Small levers and cranks in a food machine carry two kinds of attachment on M6 screws: rod ends and spring hooks. One common piece should hold both off the plate.

- Under a rod end: the ball is 9 mm wide with flat faces about 9 mm across. The eye around it is 20 mm across and 6.8 mm thick, and must be free to tilt without touching the plate.
- Under a spring: the hook goes round the piece, between the plate and a washer 18 mm across. Hooks are of 3.5 mm wire, and on one lever of 4 mm.
- Springs pull sideways with up to about 440 N.
- The screw clamps the piece endwise.
- Each machine uses four at rod ends and eight at springs, so 720 a year.

One plain ring serves both places, which makes a single turned part of what could have been two. It is parted from 304 bar.

The outside is 9 mm, matching the flat of the ball, so the clamping force passes straight through and the eye stays free. The bore is 6.2 mm to clear the M6 screw.

Length is 4.5 mm. Under a rod end, that and the ball's extra width leave 5.6 mm between eye and plate, and the eye could tilt about 15° before it met the ring's edge. The screw's head, 10 mm across on the ball's other face, stops it first, at about 12°. Under a spring it gives a 3.5 mm hook a millimetre of side play, and the 4 mm hook half a millimetre. A 4 mm ring would leave the thicker hook nothing to spare: with a ring slightly short or a wire slightly thick, the washer would pinch that hook, which must turn as the lever swings, and the screw would then no longer clamp the ring. The 4 mm hook still needs a trial fit.

Both ends have a 0.3 mm chamfer outside. The spring's pull goes through the clamped ring into the plate by friction. At a coefficient of 0.15, 440 N needs about 2.9 kN of clamping, and a stainless M6 screw, properly tightened, gives about 5 kN.

The model, in CadQuery:

```python
"""Ball spacer."""

import cadquery as cq

BALL_SPACER = 4.5  # leaves the thickest hook, of 4 mm wire, free to turn under its washer

POST_SLEEVE_D = 9
outside = POST_SLEEVE_D
bore = 6.2
length = BALL_SPACER

result = (
    cq.Workplane("XY")
    .circle(outside / 2)
    .extrude(length)
    .faces("<Z or >Z")
    .edges()
    .chamfer(0.3)
    .cut(cq.Workplane("XY").circle(bore / 2).extrude(length))
)
```
